This is half of the high-voltage winding of a 10 kV voltage transformer; two in series make the whole. 6,000 a year.

- 8,976 turns, 5 kV from inside to outside, 20 mA at most.
- Resistance no more than 2,700 Ω at 20 °C, for the sake of accuracy.
- Wound on a foil shield of 49.5 mm radius. Lengthwise there is 43 mm, between a round bead on that shield and the space kept to the other half.
- Over the last layer goes a second shield, 41 mm long and 2.5 mm thick with full-round edges, which must be bedded without hollows. To keep enough resin over it, its inside radius may be no more than 64.4 mm.
- Everything is cast in epoxy under vacuum.

Wire size is a trade between resistance and height. With 0.17 mm enamelled copper, 0.205 mm over the enamel, the resistance comes to about 2,420 Ω. Wire of 0.18 mm, about 0.217 mm over the enamel, would need 59 layers and 15.8 mm of height, where only 14.9 mm is free.

The coil is 43 mm long, with 4 mm left bare at each end of every layer so that the voltage can't creep round the film. At 95% lay, 162 turns fit in the remaining 35 mm, which makes 56 layers. With 0.05 mm of film on each, that is 14.3 mm; I allow 14.5, up to 64 mm radius. Neighbouring layers differ by 180 V at most.

At the top, paper strips build the margins up another 1.25 mm beside the shield, to half its thickness, so its round edges are bedded. The coil is layer-wound by machine with counted turns.

The model, in CadQuery:

```python
"""Primary section. Paper strips build the margins up beside the outer shield, and bed its round edges."""

from math import ceil
import cadquery as cq

PRIMARY_VOLTS = 10000
SECONDARY_VOLTS = 100
SECONDARY_TURNS = 180
TURNS_SHORT = 24  # left off each section, to centre the ratio error between a quarter burden cold and both rated burdens warm
SECTION_TURNS = SECONDARY_TURNS * PRIMARY_VOLTS // SECONDARY_VOLTS // 2 - TURNS_SHORT
OVER_ENAMEL = 0.205
LAY = 0.95
LAYER_FILM = 0.05
SECTION_L, SECTION_GAP, MARGIN = 43, 8, 4  # each layer's film stands out by the margin at both ends
LAYERS = ceil(SECTION_TURNS / int(LAY * (SECTION_L - 2 * MARGIN) / OVER_ENAMEL))


class Layer:
    def __init__(self, r, build, length):
        self.r = r
        self.build = build
        self.length = length


SHIELD_BEAD = 4
TUBE = Layer(34.5, 1, 116)
INNER_SECONDARY = Layer(TUBE.r + TUBE.build, 2.5, 108)
BARRIER = Layer(INNER_SECONDARY.r + INNER_SECONDARY.build, 0.5, TUBE.length)
OUTER_SECONDARY = Layer(BARRIER.r + BARRIER.build, INNER_SECONDARY.build, INNER_SECONDARY.length)
SCREEN = Layer(OUTER_SECONDARY.r + OUTER_SECONDARY.build, 1, TUBE.length)
GAP = Layer(SCREEN.r + SCREEN.build, 4, 114)  # the body's resin fills it; with the former it is the main insulation
FORMER = Layer(GAP.r + GAP.build, 3, GAP.length)
INNER_SHIELD = Layer(FORMER.r + FORMER.build, 0.5, SECTION_GAP + 2 * (SECTION_L + SHIELD_BEAD))
PRIMARY = Layer(INNER_SHIELD.r + INNER_SHIELD.build, ceil(2 * LAYERS * (OVER_ENAMEL + LAYER_FILM)) / 2, SECTION_L)
OUTER_SHIELD = Layer(PRIMARY.r + PRIMARY.build, 2.5, 41)


def sleeve(layer):
    return (
        cq.Workplane("XY", origin=(0, 0, -layer.length / 2))
        .circle(layer.r + layer.build)
        .circle(layer.r)
        .extrude(layer.length)
    )


def make_outer_shield():
    """One turn of paper-covered copper foil, its edges round. Film parts its lapped ends, so that it is no shorted turn."""
    return (
        cq.Workplane("XZ")
        .moveTo(OUTER_SHIELD.r + OUTER_SHIELD.build / 2, 0)
        .slot2D(OUTER_SHIELD.length, OUTER_SHIELD.build, 90)
        .revolve(360, (0, 0, 0), (0, 1, 0))
    )


outer = make_outer_shield()
section = sleeve(Layer(PRIMARY.r, PRIMARY.build + OUTER_SHIELD.build / 2, PRIMARY.length)).cut(outer)

result = section
```
